This part holds the outer ring of a servo motor's front bearing in the motor's flange. Heights are from the mounting face, positive toward the shaft's tip.

- Bearing: 40 x 90 x 23 mm, front face at -4. Its width may be 0.12 mm under size. Only the outer ring may be touched, outside a radius of 37 mm.
- Flange: a recess of 108 mm diameter with its floor at -6.5, so the ring stands 2.5 mm proud. The floor has four M4 threads on a radius of 49 mm, at 45 degrees to the axes.
- A circlip on the shaft turns within a radius of 25 mm, from -4 to -2.25.
- Nothing, screw heads included, may pass +3, where the pilot ends.
- Forward push on the ring: 1,080 N.
- 12,000 a year.

The screws must clamp the bearing, never the flange. The back therefore stops at -6.3, 0.2 mm clear of the recess floor, which still leaves a nip when the ring is 0.12 mm narrow. A turned socket of 90.06 mm centres the cover on the ring. It bears from a radius of about 40.5 mm outward, and further in the back is relieved by 0.5 mm.

The 58 mm bore clears the circlip. The front face lies at 2.5 mm, and the screw seats are sunk to -2, so M4 cap heads end at +2. Each screw takes 270 N, which is little for an M4.

The volume suits die casting in A380. Eight pockets, 4 mm deep, take metal out of the thick ring and leave a floor of at least 2 mm. Only the back is turned and the holes drilled; the face stays as cast.

The model, in CadQuery:

```python
"""Bearing cover."""

import math
import cadquery as cq

STOCK = 0.5  # on faces that are machined
LEAD = 0.3  # lead-in chamfer
CLEAR = {2.5: 2.9, 3: 3.4, 4: 4.5, 5: 5.5, 6: 6.6, 8: 9}
RECESS_FLOOR = -6.5
FRONT_BEARING = (40, 90, 23)  # 6308
FRONT_BEARING_Z = -27
FRONT_LIP_R = 40
COVER_R, COVER_FACE, COVER_BORE_R = 53.5, 2.5, 29
COVER_SCREW_R, COVER_SCREW_SEAT = 49, -2
COVER_NIP = 0.2  # it stands clear of the flange, so that its screws clamp the outer ring even at 0.12 under width
POCKET_IN, POCKET_OUT, POCKET_DEPTH, POCKET_ANGLE, POCKET_WEB = 33.5, 50.5, 4, 28, 3.5


def polar(r, angle):
    return r * math.cos(math.radians(angle)), r * math.sin(math.radians(angle))


COVER_SCREWS = [polar(COVER_SCREW_R, 45 + 90 * k) for k in range(4)]


def half_section(*corners):
    """To revolve about z, from (radius, z) corners."""
    return cq.Workplane("XZ").polyline(corners).close()


COVER_NOSE = FRONT_BEARING_Z + FRONT_BEARING[2]  # it bears on the outer ring, which stands out of the flange and centres it
COVER_SOCKET_R, COVER_REAR = FRONT_BEARING[1] / 2 + 0.03, RECESS_FLOOR + COVER_NIP
COVER_BACK = [(COVER_SOCKET_R + LEAD, COVER_REAR), (COVER_SOCKET_R, COVER_REAR + LEAD), (COVER_SOCKET_R, COVER_NOSE), (FRONT_LIP_R - 1, COVER_NOSE)]
COVER_PARTING, COVER_BORE_END = COVER_REAR - STOCK, COVER_NOSE + 0.5


def cast_bearing_cover():
    cover = (
        half_section(
            (COVER_BORE_R + 0.3, COVER_FACE),
            (COVER_R - 0.25, COVER_FACE),
            (COVER_R, COVER_PARTING),
            (COVER_SOCKET_R - 0.35, COVER_PARTING),
            (COVER_SOCKET_R - 0.6, COVER_NOSE - STOCK),
            (FRONT_LIP_R + 1, COVER_NOSE - STOCK),
            (FRONT_LIP_R, COVER_BORE_END),
            (COVER_BORE_R, COVER_BORE_END),
        )
        .revolve(360, (0, 0, 0), (0, 1, 0))
        .faces(">Z")
        .edges()
        .fillet(0.6)
    )

    apex = polar(POCKET_WEB / 2 / math.sin(math.radians(POCKET_ANGLE)), POCKET_ANGLE)
    pocket = (
        cq.Sketch()
        .circle(POCKET_OUT)
        .circle(POCKET_IN, mode="s")
        .polygon([apex, (70, POCKET_WEB / 2), polar(80, POCKET_ANGLE), apex], mode="i")
        .vertices()
        .fillet(2.5)
    )
    hollow = (
        cq.Workplane("XY", origin=(0, 0, COVER_FACE))
        .placeSketch(pocket)
        .extrude(-POCKET_DEPTH, taper=12)
        .faces("<Z")
        .edges()
        .fillet(1)
    )
    mirrored = hollow.mirror("XZ")
    for k in range(4):
        for tool in (hollow, mirrored):
            cover = cover.cut(tool.rotate((0, 0, 0), (0, 0, 1), 90 * k))

    seats = (
        cq.Workplane("XY", origin=(0, 0, COVER_FACE))
        .polarArray(COVER_SCREW_R + 5, 45, 360, 4)
        .slot2D(10 + 10.6, 10.6)
        .extrude(COVER_SCREW_SEAT - COVER_FACE, taper=3)
    )
    return cover.cut(seats)


machined_back = half_section(
    (COVER_R + 1, -20),
    (COVER_R + 1, COVER_REAR),
    *COVER_BACK,
    (COVER_BACK[-1][0], -20),
).revolve(360, (0, 0, 0), (0, 1, 0))

result = (
    cast_bearing_cover()
    .cut(machined_back)
    .copyWorkplane(cq.Workplane("XY", origin=(0, 0, COVER_FACE)))
    .pushPoints(COVER_SCREWS)
    .hole(CLEAR[4])
)
```
